- Lower half of a robot's button box. It stands on the bench and is slapped when someone hits the emergency stop.
- Datum: centre of the rim plane; heights are measured down from it.
- Lid: 166 × 73 mm rim with 6 mm corners. At x = ±76.5, y = ±30 it has sockets that narrow from 6.1 to 5.9 mm, 1.2 deep, and 2.9 mm tapping screws that reach 8 mm below the rim.
- Four switches hang 4 mm below the rim. Their wires and a stripped eight-core cable need about 30 mm under them.
- Cable entries: an M10 × 1 grip in the rear wall and a spare M10 × 1 gland in the right wall, each with a nut 13 across flats.
- Four stick-on feet, 12.7 mm across.
- No more than 50 mm deep. 1,500 a year.

At 1,500 a year a simple two-part mould pays, and ABS takes slaps and knocks. Walls and floor are 2.5 mm with 1° of draft, and inside corners are rounded 1.25 mm. At 40 mm deep, the box leaves 33.5 mm under the switches for wires.

Corner blocks carry the lid's screws. Each is cored from below by a well about 6 mm wide, which leaves 9 mm for the screw to bite in and avoids a thick lump below that. The top 9 mm is still over 5 mm thick between the screw's hole and the outside, twice the wall, so expect a shallow sink mark at each corner, just below the rim. It costs looks, not hold. A spigot, 5.6 to 5.8 mm across and 1 mm high, locates the lid at each screw.

The two 10.2 mm cable holes are drilled after moulding, so the mould needs no side slides. One is 61 mm right of centre and 27 below the rim. The other is 15 mm towards the front and 10 below the rim. In both places the nut clears the corner block.

CAD program (CadQuery, mm):

```python
"""Box, drawn upside down: z = 0 on the rim, +z towards the floor, +x right and +y to the front. GLAND_AT and CORD_GRIP_AT give heights above the underside."""

import math
import cadquery as cq

BOX_SIZE = (166, 73)
BOX_SPLIT = 40
BOX_CORNER = 6
BOX_WALL = 2.5
BOX_DRAFT = 1
BOX_SCREWS, BOX_POST, BOX_WELL = (153, 60), 10, 6
BOX_FILLET = BOX_WALL / 2  # inside corners
GLAND_THREAD = 10
GLAND_AT = (-15, 30)
CORD_GRIP_AT = (61, 13)


def plugs(bottom, top):
    """Round bodies at the screws, between two (diameter, z) points."""
    (d1, z1), (d2, z2) = bottom, top
    plug = cq.Solid.makeCone(d1 / 2, d2 / 2, z2 - z1, cq.Vector(0, 0, z1))
    return cq.Workplane("XY").rarray(*BOX_SCREWS, 2, 2).eachpoint(lambda place: plug.moved(place))


def box_lean(depth):
    return depth * math.tan(math.radians(BOX_DRAFT))


def box_outside(depth):
    return (
        cq.Workplane("XY")
        .sketch().rect(*BOX_SIZE).vertices().fillet(BOX_CORNER).finalize()
        .extrude(depth, taper=BOX_DRAFT)
        .faces(">Z").edges().fillet(1.5)
    )


def box_room(depth, floor=BOX_WALL):
    top = depth - floor
    posts = (
        cq.Workplane("XY")
        .sketch()
        .rarray(*[size + BOX_POST for size in BOX_SCREWS], 2, 2)
        .rect(2 * BOX_POST, 2 * BOX_POST)
        .reset().vertices().fillet(BOX_POST / 2)
        .finalize()
        .extrude(depth, taper=-BOX_DRAFT)
    )

    def rounded(edge):
        """The edges round the floor, and the upright ones where posts meet walls."""
        x, y, z = edge.Center().toTuple()
        on_wall = abs(x) > BOX_SCREWS[0] / 2 + 1 or abs(y) > BOX_SCREWS[1] / 2 + 1
        return z > top - 0.01 or (z > 1 and on_wall)

    return (
        cq.Workplane("XY")
        .rect(*[size - 2 * BOX_WALL for size in BOX_SIZE])
        .extrude(top, taper=BOX_DRAFT)
        .cut(posts)
        .edges().filter(rounded).fillet(BOX_FILLET)
    )


def box_wells(depth, floor):
    return plugs((BOX_WELL, floor), (BOX_WELL + box_lean(depth - floor) * 1.2, depth))


def gland_places():
    """In the rear wall, and in the right one."""
    return [
        cq.Location((0, 0, 0), (0, 0, 1), angle)
        * cq.Location((size / 2 - box_lean(BOX_SPLIT - z), side * along, BOX_SPLIT - z), (0, 1, 0), 90 - BOX_DRAFT)
        for angle, side, size, (along, z) in ((-90, 1, BOX_SIZE[1], CORD_GRIP_AT), (0, -1, BOX_SIZE[0], GLAND_AT))
    ]


def box_pins():
    """Pilot holes for the lid's screws."""
    return plugs((2.4, -1), (2.25, 9))


def box_moulding():
    return (
        box_outside(BOX_SPLIT)
        .union(plugs((5.6, -1), (5.8, 0)))  # spigots that locate the lid
        .cut(box_room(BOX_SPLIT))
        .cut(box_wells(BOX_SPLIT, 9))
        .cut(box_pins())
    )


def make_box():
    box = box_moulding()
    depth, lead = BOX_WALL + 0.2, 0.3
    hole = cq.Solid.makeCylinder((GLAND_THREAD + 0.2) / 2, depth + lead, cq.Vector(0, 0, -depth))
    for place in gland_places():
        box = box.cut(cq.Workplane(obj=hole.moved(place)))
    return box


result = make_box()
```
